A hardened profile guide rail, 23 mm wide and 1,100 mm long, needs a straight, firm seat on top of a welded box beam 50 mm wide, with walls of 2 mm. The rail is held by M6 screws every 60 mm, the first 40 mm from its end, and they reach 7 mm below its underside. Ball blocks 84 mm long run on it and can pull up with 8.8 kN each. Two such rails work side by side, so both seats must lie in one plane after all welding is done. 1,200 are needed a year, for indoor machines.

The beam's 2 mm wall holds barely two turns of an M6 thread and won't stay flat in welding, so the rail gets a bar of its own. It is S235 flat steel, sawn to 1,100 mm and as wide as the beam, 50 mm, so that it is welded along both edges.

The finished thickness is 10 mm. The screws reach 7 mm into it, more than their own diameter. A block 84 mm long can stand over a single screw. If that screw takes the whole 8.8 kN, the thread sees 8,800 / (3.14 x 6 x 7) = 67 MPa in shear, about half of the 136 MPa at which S235 yields in shear.

Eighteen tapped holes follow the rail's pitch, from 510 mm on one side of the middle to 510 mm on the other. The bar starts 2 mm thicker. After welding, both beds of a pair are faced in one setting, which removes the distortion and puts them in one plane.

CAD program (CadQuery, mm):

```python
"""Guide bed."""

import cadquery as cq

BEAM = (50, 40, 2)
BED_T = 10
GUIDE_LENGTH = 1100
GUIDE_SCREWS = [(x, 0) for x in range(-510, 511, 60)]

result = (
    cq.Workplane("XY")
    .box(GUIDE_LENGTH, BEAM[0], BED_T, centered=(True, True, False))
    .translate((0, 0, -BED_T))
    .faces(">Z")
    .workplane(origin=(0, 0, 0))
    .pushPoints(GUIDE_SCREWS)
    .hole(6)
)
```
